For a toy driver we need 60,000 hands a year, the same piece left and right, each turning all the way round in the end of a 4.5 mm thick forearm and staying where a child leaves it. The forearm has a hole 2.6 mm across and 4.1 mm deep. The hand should look open toward a control bar in front of it, without touching: the bar's axis lies 10.7 mm ahead of the wrist and 6 mm below the forearm's line, and carries discs of 11 mm diameter.

One piece for both sides means that the hand must be symmetrical, so I draw it as an open ring on a peg.

The peg is 3.6 mm long and stops short of the hole's floor. A 0.5 mm slit makes two prongs, which rub on a 1 mm land, 2.68 mm across, in the 2.6 mm hole. The hand turns lightly and stays put, even when the moulding varies a little. A short collar joins peg and ring.

The ring is 6.2 mm outside and 3.6 mm wide, with a bore of 3.6 mm and a mouth of 2.8 mm. Its centre is 3.4 mm ahead of the wrist, which leaves about 0.8 mm to the discs. Turned by nearly 40°, the hand points an edge of the ring down at them, and a little over 0.5 mm is left. The outer edges are chamfered by 0.5 mm.

It is ABS, drawn along the ring's axis, so bore, mouth and slit need no slide. The gate sits on the peg's end, hidden in the arm.

The part in CadQuery (millimetres):

```python
"""Hand. The wrist lies on the origin, and the grip opens toward +x; y runs up and down, and z along the control bar."""

import cadquery as cq

LIGHT_GRIP = 0.08  # interference of the peg's land in its hole: 0.02 to 0.17 if each is at most 0.03 off toward a looser fit and 0.045 toward a tighter one
LEAD_IN = 0.3
PEG_SLIT, PEG_LAND, PEG_RELIEF = 0.5, 1, 0.05  # slit pegs turn lightly whatever the moulding's scatter
WRIST_D, WRIST_L = 2.6, 3.6
HAND_D, HAND_BORE, HAND_MOUTH, HAND_W, HAND_REACH = 6.2, 3.6, 2.8, 3.6, 3.4


def sprung_peg(d, length):
    """Along +z, for a hole of diameter d: two prongs that rub on a land at their tips."""
    r, neck, land = (d + LIGHT_GRIP) / 2, d / 2 - PEG_RELIEF, length - LEAD_IN - PEG_LAND
    slit = cq.Workplane(origin=(0, 0, 0.2)).box(PEG_SLIT, 2 * d, length, centered=(True, True, False))
    return (
        cq.Workplane("XZ")
        .polyline([(0, 0), (neck, 0), (neck, land - 0.3), (r, land), (r, length - LEAD_IN), (r - LEAD_IN, length), (0, length)])
        .close()
        .revolve(360, (0, 0, 0), (0, 1, 0))
        .cut(slit)
    )


mouth = cq.Workplane(origin=(HAND_REACH, 0, 0)).box(HAND_D, HAND_MOUTH, 2 * HAND_W, centered=(False, True, True))
collar = cq.Workplane("YZ").circle(WRIST_D / 2 + 0.4).extrude(1.2)
wrist = cq.Plane(origin=(0, 0, 0), xDir=(0, 1, 0), normal=(-1, 0, 0))
peg = sprung_peg(WRIST_D, WRIST_L).val().moved(cq.Location(wrist))

hand = (
    cq.Workplane(origin=(HAND_REACH, 0, 0))
    .cylinder(HAND_W, HAND_D / 2)
    .edges("%CIRCLE")
    .chamfer(0.5)
    .faces(">Z")
    .workplane()
    .hole(HAND_BORE)
    .cut(mouth)
    .union(collar)
    .union(cq.Workplane(obj=peg))
)

result = hand
```
